In a hand-worked voltage switch under oil, a moving contact must bridge two neighbouring posts in a row, and travel along the row to the next pair with the power off. The posts are round, 20 mm in diameter, 26.2 mm apart. Three such contacts are stacked in a height of 35.5 mm and share 375 A. Each is pressed between its two posts by a sprung flat pusher with 35 N, and must climb over a post at each step. There is 60 mm of room along the row and 60 mm behind the posts. Current flows for days on end, in oil of up to 95 °C. 2700 are needed a year.

A round contact finds its own seat between two round posts and can roll over them, so it needs no guiding to the right spot. Copper carries the 125 A, and 10 µm of silver keeps the contact resistance low over long runs.

Diameter decides how steep the climb is. At 48 mm, the line to a post's centre leans by asin(13.1 / 34) = 23 degrees, and the roller backs off 2.6 mm at each step. At 30 mm it would lean 32 degrees and the crank would turn harder. In its seat, 35 N from the pusher becomes 35 / (2 x cos 23°) = 19 N on each post.

Each roller is 11.5 mm thick. Three make 34.5 mm, which leaves 1 mm in the stack, so each can move on its own spring. The edges are chamfered by 1 mm. It is a plain slice of bar, turned and then silvered.

CAD program (OpenSCAD, mm):

```openscad
// Contact roller.

$fn = 192;

ROLLER_D = 48;
ROLLER_H = 11.5;
EDGE = 1;  // chamfer of turned ends

rotate_extrude()
    polygon([
        [0, 0],
        [ROLLER_D / 2 - EDGE, 0],
        [ROLLER_D / 2, EDGE],
        [ROLLER_D / 2, ROLLER_H - EDGE],
        [ROLLER_D / 2 - EDGE, ROLLER_H],
        [0, ROLLER_H]
    ]);
```
